Sixty times a year we need the plate that takes an aircraft's main landing gear. It lies between two 6 mm bulkheads whose facing sides are 227 mm apart, each with two slots 20.25 mm wide and 9.25 mm high at 36 mm either side of the centreline; two 4 mm webs, 28 mm deep and centred 62 mm out, stand on it under a 4 mm floor, with 20 mm tabs centred 32, 132 and 206 mm behind the front bulkhead. Four M5 bolts, 45 mm out and 106 and 216 mm behind that bulkhead, hold the gear under it. Round each bolt a spacer's 20 mm flange bears on the plate's underside, and in a hard landing it pushes up with 376 N at the front and 314 N at the rear. Fuel may drip on the plate.

With webs and floor, this plate can be the lower flange of a box, so I design it as one. The landing bends the box by about 46 N m at the front bolts. Over the 34.5 mm between the middles of plate and floor, that is a force of 1.3 kN, only a few MPa in the wood.

It is 9 mm birch plywood, 128 x 227 mm between the bulkheads and 239 mm long over its end tabs, cut by laser and varnished against fuel. The thickness gives the T-nuts' 5 mm barrels a full seat in 6.5 mm holes. Their flanges lie on top, where the bolts pull them down onto the wood. The landing's push goes from the spacers straight into the underside, so it never loads the prongs.

Two windows, 76 mm wide, save weight ahead of and behind the front bolts. Without the webs the wood beside them would see about 60 MPa, so the box must be bonded before the gear is loaded. Notches in the long edges take the webs' tabs, and end tabs enter the bulkheads.

The part in CadQuery (millimetres):

```python
"""Gear plate. The bottom of the box that takes the landing to two bulkheads.
x runs from the centreline and y aft; y = 0 lies 12 mm behind the front bulkhead's facing side."""

import cadquery as cq

PLAY = 0.25
PLY = 4
THICK_PLY = 6
HEAVY_PLY = 9
T_NUT = {3: (4.5, 11, 3.5), 4: (5.5, 14, 3.5), 5: (6.5, 15, 5), 6: (7.5, 19, 5)}  # thread: barrel, flange, length
BOW_SEAT_X, BOW_MIDDLE, BOW_EAR = 45, (106, 192), 24  # the gear's bow under the plate: its bolts' distance from the centreline; its front and rear edge between them; width of the ears that take them
BOW_BOLTS = [(x, y) for x in (-BOW_SEAT_X, BOW_SEAT_X) for y in (BOW_MIDDLE[0] - BOW_EAR / 2, BOW_MIDDLE[1] + BOW_EAR / 2)]
FRONT_FRAME_Y = -18
REAR_FRAME_Y = 215
TAB = 20
NARROW_TAB = 36
GEAR_WEB_X, GEAR_WEB_TABS = 62, (20, 120, 194)


def both_sides(x, ys):
    return [(side * x, y) for y in ys for side in (1, -1)]


def cutter(points, width, length, radius):
    """Blocks with rounded corners, as thick as the plate, centred on these points."""
    return cq.Workplane("XY").pushPoints(points).box(width, length, HEAVY_PLY).edges("|Z").fillet(radius)


half = GEAR_WEB_X + PLY / 2
front, rear = FRONT_FRAME_Y + THICK_PLY, REAR_FRAME_Y

plate = cq.Workplane("XY", origin=(0, (front + rear) / 2, 0)).box(2 * half, rear - front, HEAVY_PLY)
tabs = cq.Workplane("XY").pushPoints(both_sides(NARROW_TAB, (front, rear))).box(TAB, 2 * THICK_PLY, HEAVY_PLY)

result = (
    plate.union(tabs)
    .cut(cutter([(0, 36)], 76, 68, 12))
    .cut(cutter([(0, sum(BOW_MIDDLE) / 2)], 76, 66, 12))
    # Cuts for the tabs of a pair of webs
    .cut(cutter(both_sides(half, GEAR_WEB_TABS), 2 * PLY + PLAY, TAB + PLAY, 0.2))
    .faces(">Z")
    .workplane(origin=(0, 0, 0))
    .pushPoints(BOW_BOLTS)
    .hole(T_NUT[5][0])
)
```
